A fast boat's bow needs a cross web that holds the bottom plate against slamming and ties it to the sides. It stands square to the centreline, 3,425 mm aft of the bow.

Requirements, in mm from the centreline and above the keel's base line:
- The 8 mm bottom's outer face passes through 0/6, 192/121, 412/315, 574/554 and 723/890.
- The 8 mm chine is level, at height 892, from there to 813.
- The 5 mm side's outer face runs from 813/892 to 861/1,062 and on upward.
- A keel bar, 10 thick, stands on the centreline up to height 122.
- The next webs are 275 mm away on both sides. Slamming pressure is 60 kPa.
- Bilge water must run aft past the web along the keel.
- The hold above should stay open.

Four a year; salt water.

The web carries a strip 275 mm wide: 0.06 x 275 = 16.5 N/mm. I make it one U-shaped piece, solid across the middle up to 552 mm and with an arm up each side.

Each arm is about 165 mm deep, square to the bottom, and spans about 460 mm from the solid middle to the chine. As a beam fixed at both ends it takes 16.5 x 460² / 12 = 291 Nm. A 5 mm web has 5 x 165² / 6 = 22,688 mm³, so the stress is 13 MPa at the solid middle. At the chine's inner corner the arm narrows to 102 mm: 5 x 102² / 6 = 8,670 mm³, and the stress is 34 MPa. That is the highest, and about half of the 65 MPa at which 5052 yields beside a weld, so the arm holds.

The arms end at 1,062, which is 170 mm above the chine, so the web holds the corner between bottom and side.

It is laser cut from 5052-H32 sheet. A slot of 10.8 mm fits over the keel bar, and a cut of 45 mm radius at its foot lets water past on both sides. The inner corners have a 20 mm radius.

The model, in build123d:

```python
"""Floor 5."""

import math
from build123d import *

DEADRISE = 23
FLARE = 12
TUMBLEHOME = 22
TRANSOM_X = 12200  # at the keel
BOTTOM_T = 8
SHELL_T = 5
KEEL_T = 10
FRAME_T = 5
STRINGER_T = 6
CHINE_Z = 510
KEEL_DEPTH = 100
BOTTOM_ROLL_X, BOTTOM_RULING, BOTTOM_BANDS = 3790, 20, ((1550, 12.5), (1060, 29.5), (3300, 12.5))
CHINE_ROLL_X, CHINE_BANDS = 7900, ((26000, 8.7),)
SIDE_ROLL, SIDE_BANDS = (7300, -1310, 520), ((12000, 13.6), (30000, 5.25))
UPPER_ROLL, UPPER_TAPER, UPPER_BANDS = (7200, -1575, 1400), 0.045, ((13600, 14), (19900, 7.6))
RULING_LEAN = -0.25  # of the roll lines in the side plates
FOREDECK_Z, FOREDECK_FALL = 2120, 0.35
ROOF_Z = 2440
ROOF_X = (8290, 8590)
RAMP_SLOPE = 12.8
AFT_DECK_END = (12180, 0, 1656)
AFT_DECK_FALL = 5
PLINTH_CORNER = (7050, -450, ROOF_Z)
PLINTH_SIDE_SLOPE = 50
PLINTH_SPREAD = 5
BULKHEADS = (1700, 3700, 5100, 7350, 10300)
FRAMES = (2600, 4400, 6200, 8550, 9250, 11400)
FLOORS = (2000, 2300, 2875, 3150, 3425, 4050, 4750, 5650, 6775)
WEB = 130
FLOOR_WEB = 170
SOLE_Z = 470
KEEL_LIMBER_D = 90
PAYLOAD_Y = 440
ENGINE_FLOORS, SUMP_DIP = (10850, 11830), ((132, 310), (192, SOLE_Z))  # the ribs under the engines span 550 at most; half width and z of the webs' dip under each sump
WEB_R = 20
FRAME_GAPS = {FRAMES[1]: 400, FRAMES[5]: 1000}  # half width by which a frame's top is open under hatches
BILGE_KNEE, SUCTION_WAY = ((790, SOLE_Z), (880, 600)), (120, 240)  # y and z of the webs' edge outboard of the tanks; diameter and z of their hose holes
DRIVE_Y, BED_SPAN = 450, 572
STRINGER_Y = (DRIVE_Y - BED_SPAN / 2, DRIVE_Y + BED_SPAN / 2)
STRINGER_START = (BULKHEADS[1], BULKHEADS[2])
BOTTOM_RIB = (80, 10)
SIDE_RIB = (80, 6)
DECK_RIB = (60, 6)
RIB_Y, BOTTOM_RIB_START, DECK_RIB_START = (450, 900), BULKHEADS[2], BULKHEADS[:2]
SIDE_RIBS = ((0, 1750, 3.8), (BULKHEADS[1], 1130, 2.8), (FRAMES[2], 1865, 3.5))  # x and z of the start, and the fall aft; the first starts on the stem, and the last lies on the upper side
TRUNK_Y, TRUNK_Z, TRUNK_D = 950, 1150, 150  # transits for cables and hoses, on both sides
AIR_Y = 750
AIR_Z = 1550
AIR_D = 274
BLOWER_Y = -440
BLOWER_Z = 1600
BLOWER_D = 154
FUEL_WAY_Y, FUEL_WAY_Z, BOW_WAY = (400, 460), 1280, (-500, 1250)  # feed and return pass the engine room's bulkhead apart from the cables
STARTER_WAY_Y = (395, 340)
STARTER_WAY_Z = 860
FOREPEAK_PORT_Z = 1450
FOREPEAK_SWITCH = (45, 520)
HAND_HOLE_D = 250
GAP, SLOT = 0.02, 0.4  # root gap of a welded edge; play in a slot
LAND = 10  # flat between two rolled bands


def sin(a):
    return math.sin(math.radians(a))


def cos(a):
    return math.cos(math.radians(a))


def tan(a):
    return math.tan(math.radians(a))


class Skin:
    """The outer face of a plate: flat, then rolled inward in bands (radius, angle) about lines along ruling.
    A place on it is s (along the middle of the plate, round the roll), w (along the roll lines) and a depth."""

    def __init__(self, origin, normal, thick, onward=(1, 0, 0), ruling=None, bands=()):
        self.origin, self.inward, self.thick, self.bands = Vector(origin), -Vector(normal).normalized(), thick, bands
        along = self.inward.cross(Vector(ruling)) if ruling else Vector(onward)
        along = (along - self.inward * along.dot(self.inward)).normalized()
        self.along = along * math.copysign(1, along.dot(Vector(onward)))
        self.plane = Plane(self.origin, self.along, self.inward)
        self.frame = [tuple(v) for v in (self.origin, self.along, self.plane.y_dir, self.inward)]
        self.runs = [(0, 0, 0, 0, 0)]  # s, a, b, heading, radius at the start of each flat or band
        s = a = b = turn = 0
        for radius, angle in bands:
            self.runs.append((s, a, b, turn, radius))
            a, b = a + radius * (sin(turn + angle) - sin(turn)), b + radius * (cos(turn) - cos(turn + angle))
            s, turn = s + math.radians(angle) * (radius - thick / 2), turn + angle
            self.runs.append((s, a, b, turn, 0))
            s, a, b = s + LAND, a + LAND * cos(turn), b + LAND * sin(turn)

    def profile(self, s, depth=0):
        s0, a, b, turn, radius = next((r for r in self.runs[::-1] if s >= r[0]), self.runs[0])
        if not radius:
            return a + (s - s0) * cos(turn) - depth * sin(turn), b + (s - s0) * sin(turn) + depth * cos(turn)
        now = turn + math.degrees((s - s0) / (radius - self.thick / 2))
        return a - radius * sin(turn) + (radius - depth) * sin(now), b + radius * cos(turn) - (radius - depth) * cos(now)

    def at(self, s, w, depth=0):
        a, b = self.profile(s, depth)
        return tuple(o + a * x + w * y + b * z for o, x, y, z in zip(*self.frame))

    def find(self, point):
        """s, w and depth of a point."""
        a, w, b = (sum((p - o) * k for p, o, k in zip(point, self.frame[0], axis)) for axis in self.frame[1:])
        for s0, a0, b0, turn, radius in self.runs[::-1]:
            ahead, deep = (a - a0) * cos(turn) + (b - b0) * sin(turn), (b - b0) * cos(turn) - (a - a0) * sin(turn)
            if ahead >= 0 and radius:
                return s0 + math.atan2(ahead, radius - deep) * (radius - self.thick / 2), w, radius - math.hypot(ahead, radius - deep)
            if ahead >= 0:
                return s0 + ahead, w, deep
        return a, w, b

    def depth(self, point):
        return self.find(point)[2]

    def half_breadth(self, x, z, depth=0):
        return root(lambda y: self.depth((x, -y, z)) - depth, 800)

    def height(self, x, y=0, depth=0):
        return root(lambda z: self.depth((x, y, z)) - depth, 300)

    def seat(self, point, out=0):
        """The plane that lies on the outer face next to a point, z outward and x aft."""
        s, w, _ = self.find(point)
        normal = Vector(self.at(s, w, -1)) - Vector(self.at(s, w))
        return Plane(self.at(s, w, -out), Vector(1, 0, 0) - normal * normal.X, normal)

    def other_side(self):
        """Where the same flat plate lies on the other side of the boat."""
        across = lambda v: Vector(v.X, -v.Y, v.Z)
        return Plane(across(self.origin + self.inward * self.thick), across(self.along), -across(self.inward)).location * self.plane.location.inverse()


def root(function, x):
    for _ in range(40):
        y = function(x)
        if abs(y) < 1e-6:
            break
        x -= max(-400, min(400, y * 0.01 / (function(x + 0.01) - y)))
    return x


def within(skin, by=0):
    """Butted against the other plate's inner face."""
    return lambda outer, inner: min(skin.depth(outer), skin.depth(inner)) - skin.thick - by


def under(axis, value):
    return lambda outer, inner: value - max(outer["xyz".index(axis)], inner["xyz".index(axis)])


def arc_centre(a, m, b):
    """The centre of the arc through three points; None if they lie in line."""
    p, q = complex(*m) - complex(*a), complex(*b) - complex(*a)
    twice = 2 * (p.conjugate() * q).imag
    return complex(*a) - 1j * (abs(p) ** 2 * q - abs(q) ** 2 * p) / twice if abs(twice) > 0.06 * abs(q) else None


def spile(skin, near, limits):
    """The edges of a plate in the flat, one list of arcs (start, middle, end) for each limit.
    A point among the limits says roughly where the next corners lie."""

    def clear(limit, s, w):
        f = lambda s, w: limit(skin.at(s, w), skin.at(s, w, skin.thick))
        return f(s, w) / math.hypot(f(s + 0.5, w) - f(s - 0.5, w), f(s, w + 0.5) - f(s, w - 0.5)) - GAP

    def corner(one, two, s, w):
        for _ in range(80):
            f, g = clear(one, s, w), clear(two, s, w)
            if abs(f) + abs(g) < 1e-5:
                return s, w
            fs, fw, gs, gw = clear(one, s + 1, w) - f, clear(one, s, w + 1) - f, clear(two, s + 1, w) - g, clear(two, s, w + 1) - g
            ds, dw = (g * fw - f * gw) / (fs * gw - fw * gs), (f * gs - g * fs) / (fs * gw - fw * gs)
            step = min(1, 400 / math.hypot(ds, dw))
            s, w = s + ds * step, w + dw * step
        raise ValueError(f"two edges don't meet near {skin.at(s, w)}")

    def between(limit, a, b):
        spot = lambda k: ((a[0] + b[0]) / 2 - k * (b[1] - a[1]) / math.dist(a, b), (a[1] + b[1]) / 2 + k * (b[0] - a[0]) / math.dist(a, b))
        return spot(root(lambda k: clear(limit, *spot(k)), 0))

    def arcs(limit, a, b):
        m = between(limit, a, b)
        centre, tests = arc_centre(a, m, b), (between(limit, a, m), between(limit, m, b))
        if centre is None:
            fair = all(arc_centre(a, p, b) is None for p in tests)
        else:
            fair = all(abs(abs(complex(*p) - centre) - abs(complex(*a) - centre)) < 0.04 for p in tests)
        return [(a, m, b)] if fair or math.dist(a, b) < 60 else arcs(limit, a, m) + arcs(limit, m, b)

    sides = []
    for item in limits:
        if callable(item):
            sides.append((item, near))
        else:
            near = item
    corners = [corner(sides[k - 1][0], limit, *skin.find(spot)[:2]) for k, (limit, spot) in enumerate(sides)]
    return [arcs(limit, corners[k], corners[(k + 1) % len(sides)]) for k, (limit, _) in enumerate(sides)]


def bow_line(a, m, b):
    return Edge.make_line(a, b) if arc_centre(a, m, b) is None else Edge.make_three_point_arc(a, m, b)


def blank(skin, near, limits):
    """The face of a plate, as it is cut in the flat."""
    face = Face(Wire([bow_line(*arc) for side in spile(skin, near, limits) for arc in side]))
    return face if face.normal_at().Z > 0 else -face


def whole(skin, near, limits):
    """A flat plate that lies across the boat, from the limits of its port half."""
    half = skin.plane * blank(skin, near, [under("y", GAP), *limits])
    with BuildPart() as part:
        extrude(half, skin.thick, skin.inward)
        mirror(about=Plane.XZ)
    return part.part


def facet(point, bearing, lean, thick):
    """A wall through a point. bearing: the way it faces, 0 forward, 90 to port, 180 aft; lean: inward from upright."""
    return Skin(point, (-cos(bearing) * cos(lean), -sin(bearing) * cos(lean), sin(lean)), thick, (sin(bearing), -cos(bearing), 0))


def level(z, thick, up=1):
    return Skin((0, 0, z), (0, 0, up), thick)


CUT = Mode.SUBTRACT
SIDES = (-1, 1)  # port, starboard


def rod(d, start, end, mode=Mode.ADD, d_end=None):
    way = Vector(end) - Vector(start)
    seat = Plane(start, z_dir=way)
    add(Solid.make_cone(d / 2, d_end / 2, way.length, seat) if d_end else Solid.make_cylinder(d / 2, way.length, seat), mode=mode)


def block(x, y, z, r=0, about=Axis.Z, mode=Mode.ADD):
    """A block between two values of x, y and z, with its edges along one axis (or all: None) rounded."""
    box = Solid.make_box(x[1] - x[0], y[1] - y[0], z[1] - z[0], Plane((x[0], y[0], z[0])))
    add(box.fillet(r, box.edges().filter_by(about) if about else box.edges()) if r else box, mode=mode)


def prism(plane, points, start, end, r=0, mode=Mode.ADD):
    face = Face(Wire.make_polygon(points))
    face = face.fillet_2d(r, face.vertices()) if r else face
    add(Solid.extrude(plane.offset(start) * face, plane.z_dir * (end - start)), mode=mode)


def drill(d, places, depth=30, above=0):
    """Holes that go down from each place."""
    for place in places:
        add(place * Solid.make_cylinder(d / 2, depth + above, Plane((0, 0, -depth))), mode=CUT)


def spots(points, z=0, on=Location()):
    return [on * Pos(x, y, z) for x, y in points]


def circle(d, count, start=45):
    return [(d / 2 * cos(start + 360 * k / count), d / 2 * sin(start + 360 * k / count)) for k in range(count)]


ALONG_X = Rot(0, 90, 0)
FORWARD = (-1, 0, 0)
BOTTOM = Skin((BOTTOM_ROLL_X, 0, 0), (0, -sin(DEADRISE), -cos(DEADRISE)), BOTTOM_T, FORWARD,
              (cos(BOTTOM_RULING), -sin(BOTTOM_RULING) * cos(DEADRISE), sin(BOTTOM_RULING) * sin(DEADRISE)), BOTTOM_BANDS)
CHINE = Skin((CHINE_ROLL_X, 0, CHINE_Z), (0, 0, -1), BOTTOM_T, FORWARD, (0, 1, 0), CHINE_BANDS)
SIDE = Skin(SIDE_ROLL, (0, -cos(FLARE), -sin(FLARE)), SHELL_T, FORWARD, (RULING_LEAN, -tan(FLARE), 1), SIDE_BANDS)
UPPER = Skin(UPPER_ROLL, (UPPER_TAPER, -cos(TUMBLEHOME), sin(TUMBLEHOME)), SHELL_T, FORWARD, (RULING_LEAN, sin(TUMBLEHOME), cos(TUMBLEHOME)), UPPER_BANDS)
FOREDECK = facet((0, 0, FOREDECK_Z), 180, 90 - FOREDECK_FALL, SHELL_T)
RAMP = facet((ROOF_X[0], 0, ROOF_Z), 0, 90 - RAMP_SLOPE, SHELL_T)
ROOF = level(ROOF_Z, SHELL_T)
AFT_DECK = facet(AFT_DECK_END, 180, 90 - AFT_DECK_FALL, SHELL_T)
PLINTH_SIDE = facet(PLINTH_CORNER, 90 - PLINTH_SPREAD, 90 - PLINTH_SIDE_SLOPE, SHELL_T)


def on_bulkhead(k, y, z):
    """On its after face, z aft."""
    return Pos(BULKHEADS[k] + FRAME_T, y, z) * ALONG_X


def duct_bolts(d):
    return circle(d + 36, 4)


DAMPERS, BLOWER = [on_bulkhead(4, side * AIR_Y, AIR_Z) for side in SIDES], on_bulkhead(4, BLOWER_Y, BLOWER_Z)
STARTER_GLANDS = [on_bulkhead(4, side * y, STARTER_WAY_Z) for side in SIDES for y in STARTER_WAY_Y]
BULKHEAD_GLANDS = [on_bulkhead(4, side * y, FUEL_WAY_Z) for side in SIDES for y in FUEL_WAY_Y] + STARTER_GLANDS + [on_bulkhead(1, *BOW_WAY)]
FOREPEAK_PORT, FOREPEAK_SWITCH_SEAT = on_bulkhead(0, 0, FOREPEAK_PORT_Z), on_bulkhead(0, *FOREPEAK_SWITCH)


def sheer_z(x):
    return root(lambda z: SIDE.half_breadth(x, z) - UPPER.half_breadth(x, z), 1700)


SIDE_RIB_SKINS, SIDE_RIB_ENDS = (SIDE, SIDE, UPPER), (TRANSOM_X, TRANSOM_X, BULKHEADS[-1])


def lap_z(x, y):
    """Where the slots of a frame and a stringer meet."""
    return round((BOTTOM.height(x, -y, BOTTOM_T) + SOLE_Z) / 2) if x != FRAMES[-1] or y > DRIVE_Y else 200


def station(x):
    return facet((x, 0, 0), 0, 0, FRAME_T)


def bilge_edge(x):
    """y and z of a web's inner edge, from the sole to above the chine."""
    chine_z = CHINE.height(x)
    top = (SIDE.half_breadth(x, chine_z + WEB, WEB), chine_z + WEB)
    if x > BULKHEADS[2]:
        return [*BILGE_KNEE, top]
    z = max(SOLE_Z, chine_z - 2 * FLOOR_WEB)
    y = max(BOTTOM.half_breadth(x, z, FLOOR_WEB), PAYLOAD_Y + 20 if x > BULKHEADS[1] else 0)
    return [(y, z), (BOTTOM.half_breadth(x, chine_z, FLOOR_WEB), chine_z), top]


def decks_at(x):
    return [FOREDECK] if x < 6400 else [RAMP, PLINTH_SIDE, ROOF] if x < ROOF_X[0] else [ROOF] if x < ROOF_X[1] else [AFT_DECK]


def web_edge(x):
    """y and z of the whole inner edge of a frame or floor, to starboard and from below."""
    top, half = decks_at(x)[-1].height(x) - WEB, bilge_edge(x)
    return half + ([(SIDE.half_breadth(x, sheer_z(x), WEB), sheer_z(x)), (UPPER.half_breadth(x, top, WEB), top)] if x in FRAMES else [(half[-1][0], top)])


def dip_edge():
    return [(-y, z) for y, z in SUMP_DIP[::-1]] + list(SUMP_DIP)


def crosses(x, k):
    """Whether the web at a station is slotted over a stringer; the engine floors end on the inner one."""
    return x > STRINGER_START[k] and (k > 0 or x not in ENGINE_FLOORS)


def side_rib_skin(k):
    x, z, fall = SIDE_RIBS[k]
    return facet((x, 0, z), 180, 90 - fall, SIDE_RIB[1])


x = FLOORS[4]

chine_z, span = CHINE.height(x), (x - 1, x + FRAME_T + 1)
above = [(x, -900, 1900), within(UPPER), *map(within, decks_at(x))] if x in BULKHEADS + FRAMES else [under("z", round(chine_z) + WEB + 40)]
with BuildPart() as part:
    add(whole(station(x), (x, -300, chine_z), [(x, 0, 100), within(BOTTOM), (x, -600, chine_z), within(CHINE), within(SIDE), *above]))
    keel_top = max(BOTTOM.height(at, -KEEL_T / 2, KEEL_DEPTH) for at in span)
    block(span, (-KEEL_T / 2 - SLOT, KEEL_T / 2 + SLOT), (-50, keel_top + SLOT), mode=CUT)
    for k, y in enumerate(STRINGER_Y):
        for side in SIDES if crosses(x, k) else ():
            block(span, (side * y - STRINGER_T / 2 - SLOT, side * y + STRINGER_T / 2 + SLOT), (-50, lap_z(x, y) + SLOT), mode=CUT)
    for side in SIDES:
        for y, deck_start in zip(RIB_Y, DECK_RIB_START):
            slot = lambda thick: (side * y - thick / 2 - SLOT, side * y + thick / 2 + SLOT)
            if x > BOTTOM_RIB_START:
                block(span, slot(BOTTOM_RIB[1]), (-50, BOTTOM.height(x, -y - BOTTOM_RIB[1] / 2, BOTTOM_T + BOTTOM_RIB[0]) + SLOT), mode=CUT)
            if deck_start < x < FRAMES[2]:
                block(span, slot(DECK_RIB[1]), (FOREDECK.height(x, 0, SHELL_T + DECK_RIB[0]) - SLOT, ROOF_Z), mode=CUT)
        for k in (k for k, (start, *_) in enumerate(SIDE_RIBS) if start < x < SIDE_RIB_ENDS[k]):
            top, low = side_rib_skin(k).height(span[0]), side_rib_skin(k).height(span[1], 0, SIDE_RIB[1])
            inner = min(SIDE_RIB_SKINS[k].half_breadth(at, z, SHELL_T + SIDE_RIB[0]) for at in span for z in (top, low))
            block(span, sorted((side * (inner - 2 * SLOT), side * (inner + 2 * WEB))), (low - SLOT, top + SLOT), mode=CUT)
    if x == BULKHEADS[0]:  # vent, inspection port and level switch of the forepeak
        drill(12, [on_bulkhead(0, 0, FOREDECK.height(x) - 40)])
        drill(HAND_HOLE_D, [FOREPEAK_PORT])
        drill(20.5, [FOREPEAK_SWITCH_SEAT])
    if x == BULKHEADS[1]:
        drill(25, BULKHEAD_GLANDS[-1:])
    if x in BULKHEADS[2:]:
        drill(TRUNK_D, [Pos(x - 1, side * TRUNK_Y, TRUNK_Z) * Rot(0, -90, 0) for side in SIDES])
    if x == BULKHEADS[-1]:
        drill(25, BULKHEAD_GLANDS[:-1])
        for seat, d in zip((*DAMPERS, BLOWER), (AIR_D, AIR_D, BLOWER_D)):
            drill(d, [seat])
            drill(6.6, spots(duct_bolts(d), on=seat))
    if x not in BULKHEADS:
        half = web_edge(x)
        prism(Plane.YZ, half + [(-y, z) for y, z in half[::-1]], *span, WEB_R, CUT)
        rod(KEEL_LIMBER_D, *[(at, 0, BOTTOM.height(x, -KEEL_T / 2, BOTTOM_T)) for at in span], CUT)
        if x > BULKHEADS[2]:
            rod(SUCTION_WAY[0], *[(at, 0, SUCTION_WAY[1]) for at in span], CUT)
    if x in FRAME_GAPS:
        block(span, (-FRAME_GAPS[x], FRAME_GAPS[x]), (1000, 3000), mode=CUT)
    for side in SIDES if x > BULKHEADS[-1] else ():
        dip = [(side * DRIVE_Y + y, z) for y, z in dip_edge()]
        prism(Plane.YZ, [(dip[0][0], SOLE_Z + WEB), *dip, (dip[-1][0], SOLE_Z + WEB)], *span, WEB_R, CUT)

result = part.part
```
